- Carries a robot joint's output from its gear to the next link. Need: 1000 a year.
- Datum: the next link's end face; plus is toward the gear.
- Next link: bore Ø141 H7 to −10.4, then a Ø140 sealing bore to −16, then hollow, at least Ø137, to −31 or beyond. 32 countersunk M4×12 screws point inward at −6 and reach 7.5 mm into the flange; a 3 mm key slot, from the end face to −4.5, lies midway between two of them.
- Gear: output ring Ø110 with its face at −7.5, and 16 M5 threads behind it on a 100 circle. Grease must not reach these screws. Inside the ring, a Ø82 toothed cup also ends at −7.5; it doesn't turn with the flange and must not touch it.
- Motor shaft: Ø35 nose ending at −14, turning fast. A 35 × 42 × 4 lip seal must run on it.
- Cable tube: on the axis, Ø20 from −22 to −15 and Ø22 beyond, fixed for good.
- Fixed housing: a guide ring of bore 144.3 from +0.5 to +3. Inside it, the heads of 12 M5 screws on a 132 circle come down to +2.5.
- Torque 281 N m lasting, 459 N m at peaks, and up to 5 × 121 = 605 N m when the motor's brake stops the arm; tilting 290 N m lasting, and up to about 605 N m in such a stop, as the arm's first joint carries the second.

All the neighbours are round and share one axis, so the flange is turned from bar, then drilled and anodised. It is 7075-T6 because 32 tightly drawn M4 screws pull on its threads.

A pocket centres the gear's Ø110 ring. Behind it, 7.5 mm of metal takes the heads of 16 M5 screws; in a brake stop each passes 605/(16 × 0.05) = 756 N by friction, and a class 8.8 screw drawn to 6300 N holds 0.15 × 6300 = 945 N. Tilting pulls on the worst one with 4 × 605/(16 × 0.1) = 1513 N, well under its 6300 N. An O-ring groove inside the screw circle keeps grease away from them.

The outer spigot slides into the next link. Its end is smaller and carries an O-ring. The M4 holes end blind, 3.5 mm short of the gear pocket. A Ø144 lip, 2 mm high, seats on the link's face and runs inside the guide ring with 0.15 mm of play.

In the middle, steps hold the lip seal and leave 1 mm beyond the motor shaft's end. A hub gives the cable tube a 7 mm long bonded seat.

The model, in FreeCAD:

```python
"""Shoulder output flange.

Heights are the joint's own: the next link's end face, the brief's datum, lies at z = -86, and +z points toward the gear.
"""

import math
import FreeCAD as App
import Part
from FreeCAD import Vector

RUNNING_GAP = 0.5
BAND_THICKNESS = 1.5
LEAD_IN = 0.5
SLIDE_FITS = ((80, 0.03), (120, 0.036), (180, 0.043))  # ISO 286 H7/f6: the least clearance of a deep pilot, up to each diameter
LIP_HEIGHT, LIP_WIDTH = 2, 1.5  # of the output flange
PIN = 3
PIN_SEAT = 5
PIN_DROP = 2.5
SEAL_NOSE = 4.6
SEAL_STEP = 0.5
SEAL_PLAY = 0.03
SEAL_WIDTH = 4
O_RING_GROOVE = 2
O_RING_DEPTH = 1.2
O_RING_INSET = 2.2
FACE_GROOVES = {0.8: (1.1, 0.6), 1: (1.4, 0.75), 1.5: (2, 1.1)}  # width and depth for each cord of the O-rings that keep the grease in
PITCH = {2: 0.4, 2.5: 0.45, 3: 0.5, 4: 0.7, 5: 0.8, 6: 1, 10: 0.75}
TAP_DRILL = {2: 1.6, 2.5: 2.05, 3: 2.5, 4: 3.3, 5: 4.2, 6: 5, 10: 9.25}
CLEARANCE = {2: 2.4, 2.5: 2.9, 3: 3.4, 4: 4.5, 5: 5.5, 10: 11}
SINK = 0.05
DRILL_POINT = 118


def slide_fit(seat):
    """The radius of a pilot that slides into a seat of this radius."""
    return seat - next(clearance for most, clearance in SLIDE_FITS if 2 * seat <= most) / 2


def screw_angles(count):
    return [(k + 0.5) * 360 / count for k in range(count)]


# Radii, and heights along its axis.
radius, face = 76.5, -85.5
spigot, spigot_length = 70.5, 15
collar_screw, collar_screw_length, collar_screw_count = 4, 12, 32
spline, spline_width, flexspline = 55, 14, 41
main_screw = 5
output_screw, output_screw_count, output_screw_circle = 5, 16, 50
cord = 1.5
spline_o_ring = 88  # bore, across
nose, nose_seal = 17.5, 21
well = 2.5  # in the flange, for that tip
tube_seat, tube_seat_length = 20 / 2, 7

collar = radius - BAND_THICKNESS
screw_drop = 1.5 * collar_screw
collar_end = face - RUNNING_GAP
flange_top = collar_end + LIP_HEIGHT
flange_face = collar_end - spigot_length
bearing_face = flange_top + 0.5 + main_screw
spline_face = bearing_face - 1 - spline_width
seal_floor = spline_face - 1 - SEAL_WIDTH
well_floor = seal_floor - well
hub_face = well_floor - tube_seat_length
seal_bore = spigot - SEAL_STEP


def polar(radius, angle, z=0.0):
    return Vector(radius * math.cos(math.radians(angle)), radius * math.sin(math.radians(angle)), z)


def radial(radius, angle, z):
    """A place on a cylinder, with z pointing outward and y along the cylinder's axis."""
    turn = App.Rotation(polar(1, angle + 90), Vector(0, 0, 1), polar(1, angle), "ZXY")
    return App.Placement(polar(radius, angle, z), turn)


def corners(profile):
    """The points of a half section (r, z); a third number is a chamfer at that corner."""
    out = []
    for before, (r, z, *chamfer), after in zip([profile[-1], *profile], profile, [*profile[1:], profile[0]]):
        for other in (before, after) if chamfer else ():
            share = chamfer[0] / math.dist((r, z), other[:2])
            out.append((r + (other[0] - r) * share, z + (other[1] - z) * share))
        out += [] if chamfer else [(r, z)]
    return out


def turned(profile):
    points = [Vector(r, 0, z) for r, z in corners(profile)]
    half_section = Part.Face(Part.makePolygon(points + points[:1]))
    return half_section.revolve(Vector(0, 0, 0), Vector(0, 0, 1), 360)


def ring_profile(inner, outer, z0, z1):
    return [(inner, z0), (outer, z0), (outer, z1), (inner, z1)]


def point_length(d):
    return d / 2 / math.tan(math.radians(DRILL_POINT / 2))


def drill_depth(size, thread):
    return thread + 3 * PITCH[size]


def blind_hole(d, depth):
    return turned([(0, 1), (d / 2, 1), (d / 2, -depth), (0, -depth - point_length(d))])


def tapped_hole(size, thread):
    core, depth = TAP_DRILL[size], drill_depth(size, thread)
    return turned([(0, 1), (size / 2, 1), (size / 2, -thread), (core / 2, -thread), (core / 2, -depth), (0, -depth - point_length(core))])


def spigot_steps():
    """From the spigot's end to its shoulder."""
    end, land = seal_bore - SEAL_PLAY, spigot_length - SEAL_NOSE
    seat = slide_fit(spigot)
    steps = [(end - LEAD_IN, spigot_length), (end, spigot_length - LEAD_IN), (end, land + SEAL_STEP / 2), (seat, land - SEAL_STEP / 2), (seat, 0)]
    return [(r, collar_end - out) for r, out in steps]


def collar_thread():
    return round(collar_screw_length - (collar - SINK - spigot) + 1.5 * PITCH[collar_screw] + 0.3, 1)


def spigot_cutters():
    """Threads for a collar's screws, and the clocking pin's hole. All are blind: none passes the O-ring by."""
    pin_hole = blind_hole(PIN, PIN_SEAT + 1)
    hole = tapped_hole(collar_screw, collar_thread())
    places = [radial(spigot, a, collar_end - screw_drop) for a in screw_angles(collar_screw_count)]
    return [pin_hole.transformed(radial(spigot, 0, collar_end - PIN_DROP).toMatrix()),
            *(hole.transformed(at.toMatrix()) for at in places)]


def o_ring_groove(z):
    return ring_profile(seal_bore - O_RING_DEPTH, seal_bore + 1, z - O_RING_GROOVE / 2, z + O_RING_GROOVE / 2)


def face_groove(bore, z):
    """For an O-ring of this bore, cut downward in a face at z."""
    (width, depth), middle = FACE_GROOVES[cord], (bore + cord) / 2
    return ring_profile(middle - width / 2, middle + width / 2, z, z - depth)


def output_flange_profile():
    lip, hub, relief = spigot + LIP_WIDTH, nose_seal + 2.5, spline_face - 1
    return [(tube_seat, hub_face, 0.3), (hub, hub_face, LEAD_IN), (hub, flange_face), *spigot_steps(),
            (lip, collar_end, 0.3), (lip, flange_top, LEAD_IN), (spline, flange_top, LEAD_IN),
            (spline, spline_face), (flexspline + 0.5, spline_face), (flexspline + 0.5, relief), (nose_seal, relief, LEAD_IN),
            (nose_seal, seal_floor), (nose + 0.5, seal_floor), (nose + 0.5, well_floor), (tube_seat, well_floor, 0.3)]


def make_output_flange():
    flange = turned(output_flange_profile())
    flange = flange.cut(turned(o_ring_groove(collar_end - (spigot_length - O_RING_INSET))))
    flange = flange.cut(turned(face_groove(spline_o_ring, spline_face)))
    holes = [Part.makeCylinder(CLEARANCE[output_screw] / 2, spline_face - flange_face + 2, polar(output_screw_circle, a, flange_face - 1))
             for a in screw_angles(output_screw_count)]
    flange = flange.cut(holes)
    return flange.cut(spigot_cutters())


result = make_output_flange()
Part.show(result)
```
